Design the cover over the resolver at the tail of a servo motor, 5,000 a year, for use at 40 °C under a robot's own cover. From the housing's rear face, the housing has a 71.6 mm bore 1.5 mm deep, with three M3 threads on a 63 mm circle in bosses at the bottom of that bore; the resolver stands out 4.5 mm at 36.8 mm diameter and 7.5 mm at 27 mm, and a turning nut 15 mm across and the shaft's end follow, up to 14 mm. Six 1 mm wires leave sideways through a rubber bush of 4.46 mm, in line with one of the screws, and need room to lie slack beside the nut; the arm allows 33 mm behind the face.

Everything here is round except four holes, so I turn the cap from 6061-T6 bar in two set-ups and drill it in a jig.

The hat is 40 mm outside with a 1.3 mm wall. That leaves 0.3 mm round the resolver's case, 1.7 mm beyond the shaft's end, and a ring about 11 mm wide round the nut where the wires can lie along the wall. It stands 17 mm above the housing.

A 76 mm disc, 1.5 mm thick, covers the housing's mouth, and a 71.5 mm pilot centres it. The pilot's end sits on the three bosses while the disc's rim stays 0.1 mm clear. The screws therefore clamp metal directly under their heads and do not bend the thin rim. Disc and pilot together are 3.1 mm thick there, enough to sink the M3 heads.

The 4.5 mm wire hole lies 9 mm up the wall, clear of the disc, so the bush can be bonded in from inside.

The model, in OpenSCAD:

```openscad
// Sensor cap. Bright turned hat over the resolver, with the hole for its six wires.

$fn = 192;

CAP_L = 17;
CAP_D = 40;
CAP_DISC_D = 76;
CAP_DISC_T = 1.6;
WIRE_HOLE = 4.5;
WIRE_HOLE_Z = 9;
PILOT_PLAY = 0.1;
CAP_PILOT_D = 71.6;
CAP_PILOT_L = 1.5;
CAP_PCD = 63;
CAP_START = 90;
CAP_WALL = 1.3;
CAP_RIM_GAP = 0.1;  // the cap seats on the bosses under its screws
M3_CLEAR = 3.4;
M3_CSK = 6.9;

HAT_EDGE = 0.4;   // chamfer and fillets of the hat
DISC_EDGE = 0.3;  // chamfers of the disc and pilot
eps = 0.01;

function arc(x, y, r, from, to, steps = 12) =
    [for (i = [0:steps]) let (a = from + (to - from) * i / steps) [x + r * cos(a), y + r * sin(a)]];

// Half section of the cap, (radius, z)
module section() {
    hat_r = CAP_D / 2;
    disc_r = CAP_DISC_D / 2;
    pilot_r = (CAP_PILOT_D - PILOT_PLAY) / 2;
    bore_r = hat_r - CAP_WALL;
    bore_top = CAP_L - CAP_WALL;

    polygon(concat(
        [[0, CAP_L], [hat_r - HAT_EDGE, CAP_L], [hat_r, CAP_L - HAT_EDGE]],
        arc(hat_r + HAT_EDGE, CAP_DISC_T + HAT_EDGE, HAT_EDGE, 180, 270),
        [
            [disc_r - DISC_EDGE, CAP_DISC_T],
            [disc_r, CAP_DISC_T - DISC_EDGE],
            [disc_r, CAP_RIM_GAP],
            [pilot_r, CAP_RIM_GAP],
            [pilot_r, -CAP_PILOT_L + DISC_EDGE],
            [pilot_r - DISC_EDGE, -CAP_PILOT_L],
            [bore_r + DISC_EDGE, -CAP_PILOT_L],
            [bore_r, -CAP_PILOT_L + DISC_EDGE]
        ],
        arc(bore_r - HAT_EDGE, bore_top - HAT_EDGE, HAT_EDGE, 0, 90),
        [[0, bore_top]]
    ));
}

// Countersunk screw hole, down from z = 0
module screw_hole(depth) {
    rotate_extrude()
        polygon([
            [0, eps],
            [M3_CSK / 2 + eps, eps],
            [M3_CLEAR / 2, -(M3_CSK - M3_CLEAR) / 2],
            [M3_CLEAR / 2, -depth - eps],
            [0, -depth - eps]
        ]);
}

difference() {
    rotate_extrude() section();

    for (i = [0:2])
        rotate([0, 0, CAP_START + i * 120])
            translate([CAP_PCD / 2, 0, CAP_DISC_T])
                screw_hole(CAP_DISC_T + CAP_PILOT_L);

    translate([0, 0, WIRE_HOLE_Z])
        rotate([-90, 0, 0])
            cylinder(d = WIRE_HOLE, h = CAP_D);
}
```
